This is the inner face of a centrifuge's lid, which closes a chamber cooled to as low as -11 °C. Positions are from the rotor's axis, depths from the underside of the lid's steel plate.

- The plate reaches from 142 mm forward to 122 mm back. It has a 31 mm hole on the axis and four radial slots, 3.6 x 5.5 mm, 95 mm to each side at 135 mm forward and 55 mm to each side at 112 mm back.
- The lid's front wall is 182 mm forward in the middle and 179 mm at the rails; the lid ends 152 mm back.
- The side rails are 238 mm apart. Further back than 125 mm, hinge parts leave only 108 mm to each side.
- A rubber lip at radius 114 mm stands up to 2.5 mm depth. Bend it down by 1.5 mm.
- The rotor's rim, radius 85 mm, is at 30 mm depth; its knob, radius 21.3 mm, at 22 mm.
- Leave at least 5 mm for insulation over the chamber.
- Carry a 26 x 3 mm sight glass on the axis and a 10 mm magnet 60 mm left, 151 mm forward.
- It meets condensate and ethanol. Yearly need: 4,000.

The rubber lip sets the main level: a flat face 4 mm below the plate bends it by the required 1.5 mm. That depth is made of a 2 mm wall and 2 mm ribs that bear on the plate. One rib is a ring at radius 113 mm, almost directly behind the lip, so the face cannot yield there.

I mould it in PC-ABS, which withstands the cold and gives walls, ribs and pegs in one piece. Over the chamber the liner becomes a dished ring. It dips 22 mm below the plate at radii of 93 to 98 mm, beyond the rotor's rim, and so makes room for 20 mm of insulation. It stays 11 mm clear of the rim. The middle is shallower, which leaves 15 mm over the knob.

Four tapered pegs of about 3.2 mm enter the plate's slots. As the plastic shrinks they slide radially, and the liner stays centred. The sight glass sits in a 26.2 mm recess over a 20 mm window. At the back the liner narrows to 214 mm and passes between the hinge parts.

CAD program (OpenSCAD, mm):

```openscad
// Lid liner. The origin lies on the bench, under the rotor's axis: x to the right, y back, z up.
// The underside of the lid's steel plate is at z = 226.

$fn = 180;
eps = 0.05;

LINER_FILLET = 1;
LID_Z = 221;
LID_FRONT = -186;
LINER_Z = 222;
LINER_T = 2;
GLASS_Z = 225;
RAIL_X = 119;
RAIL_BACK = 151;
LID_PLATE_Z = 226;
LINER_PEGS = [[-95, -135], [95, -135], [-55, 112], [55, 112]];
BOWL_R = 113;

LINER_RING = [
    [105, LINER_Z],
    [103, LINER_Z, LINER_FILLET],
    [98, 204, 2],
    [93, 204, 3],
    [70, 219, 6],
    [14, 219],
    [11.5, GLASS_Z - 1.5, LINER_FILLET],
    [10, GLASS_Z - 1.5]
];
LINER_HOLLOW = [
    [15.2, 221, LINER_FILLET],
    [70.6, 221],
    [93.6, 206, LINER_FILLET],
    [96.5, 206, LINER_FILLET]
];
LINER_SIDE = [
    [LID_FRONT + 6, LINER_Z + 3],
    [-157, LINER_Z],
    [128, LINER_Z],
    [RAIL_BACK + 1, LINER_Z + 7]
];

function xy(p) = [p[0], p[1]];
function unit(v) = v / norm(v);

// Points of the arc that rounds corner p between its neighbours a and b.
function corner(a, p, b, r) =
    let (
        u = unit(a - p),
        v = unit(b - p),
        half = acos(u * v) / 2,
        centre = p + unit(u + v) * r / sin(half),
        start = p + u * r / tan(half) - centre,
        from = atan2(start[1], start[0]),
        sweep = sign(cross(v, u)) * (180 - 2 * half),
        steps = ceil(abs(sweep) / 8)
    )
    [for (i = [0:steps])
        centre + r * [cos(from + sweep * i / steps), sin(from + sweep * i / steps)]];

function both_sides(half) = concat(half, [
    for (i = [len(half) - 1:-1:0])
        let (p = half[i])
        if (p[0] != 0) len(p) == 3 ? [-p[0], p[1], p[2]] : [-p[0], p[1]]
]);

// A closed shape through [x, y] or [x, y, corner radius].
module outline(points) {
    n = len(points);
    polygon([
        for (i = [0:n - 1])
            let (p = points[i])
            each len(p) == 3
                ? corner(xy(points[(i + n - 1) % n]), xy(p), xy(points[(i + 1) % n]), p[2])
                : [p]
    ]);
}

// A side profile in y and z, extruded across x about the middle.
module across(points, length) {
    translate([-length / 2, 0, 0])
        rotate([90, 0, 90])
            linear_extrude(length)
                outline(points);
}

module revolved(points) {
    rotate_extrude()
        outline(points);
}

module plate() {
    difference() {
        intersection() {
            across(concat(LINER_SIDE, [
                for (i = [len(LINER_SIDE) - 1:-1:0]) LINER_SIDE[i] + [0, LINER_T]
            ]), 2 * RAIL_X);
            translate([0, 0, LID_Z])
                linear_extrude(20)
                    outline(both_sides([
                        [0, LID_FRONT + 5],
                        [RAIL_X - 1, LID_FRONT + 8.5],
                        [RAIL_X - 1, 119],
                        [107, 119],
                        [107, RAIL_BACK + 0.5, 10]
                    ]));
        }
        translate([0, 0, LID_Z])
            cylinder(r = LINER_RING[0][0] - eps, h = 5);
    }
}

module ring() {
    revolved(concat(
        LINER_RING,
        [
            [10, GLASS_Z],
            [13.1, GLASS_Z],
            [13.1, GLASS_Z + 2],
            [14.8, GLASS_Z + 2]
        ],
        LINER_HOLLOW,
        [
            [101.5, LINER_Z + LINER_T, LINER_FILLET + LINER_T],
            [LINER_RING[0][0], LINER_Z + LINER_T]
        ]
    ));
}

module pegs() {
    for (p = LINER_PEGS)
        translate([p[0], p[1], LINER_Z + LINER_T - eps])
            cylinder(d1 = 3.25, d2 = 3.13, h = 6 + eps);
}

// ribs that bear on the plate
module ribs() {
    rib = both_sides([[0.6, LINER_Z + LINER_T - eps], [0.5, LID_PLATE_Z]]);
    revolved([for (p = rib) p + [BOWL_R, 0]]);
    across([for (p = rib) p + [LINER_PEGS[0][1], 0]], 180);
}

union() {
    plate();
    ring();
    pegs();
    ribs();
}
```
